In a drone, finned coolers reach down from the electronics bay into an air duct, and each needs a seal to keep damp duct air out of the bay. The cooler is 44 x 46 mm. Its raised middle, 37 x 38 mm, sits up against the underside of the plastic floor; round it runs a ledge 1 mm lower, and the seal goes between ledge and floor. The floor's opening is 21.8 x 38.8 mm, on the same centre. The cooler may reach about 70 °C. The seal must not hold the cooler off the floor. There are two in each aircraft, so 10,000 a year.

The raised middle already fixes the gap at 1 mm, so the seal only has to fill it softly. Foam does that with little force, and a 1.5 mm sheet is squeezed by a third. It has to be closed-cell, since damp air seeps through open cells, and of silicone, which stays springy at the cooler's 70 °C. A hard rubber of that thickness could keep the cooler from seating.

The outside follows the cooler, 44 x 46 mm with 1 mm corners. The inside is 37.8 x 39 mm, so it drops over the raised middle with 0.4 to 0.5 mm to spare and stays just outside the floor's opening at both ends. That leaves a band 3.1 mm wide along the sides and 3.5 mm across the ends. It is die-cut in one piece, without a joint, and stuck to the ledge so that it can't shift while the floor is lowered on to it.

CAD program (CadQuery, mm):

```python
"""Cooler gasket."""

import cadquery as cq

COOLER = (44, 46)
COOLER_SEAT = (21, 38)
COOLER_LAND = 37
COOLER_GASKET = 1.5


def oblong(width, length, radius):
    return (
        cq.Workplane("XY")
        .rect(width, length)
        .extrude(COOLER_GASKET)
        .edges("|Z")
        .fillet(radius)
    )


# Its outer and its inner edge.
outer = oblong(*COOLER, 1)
inner = oblong(COOLER_LAND + 0.8, COOLER_SEAT[1] + 1, 0.8)
gasket = outer.cut(inner)

result = gasket
```
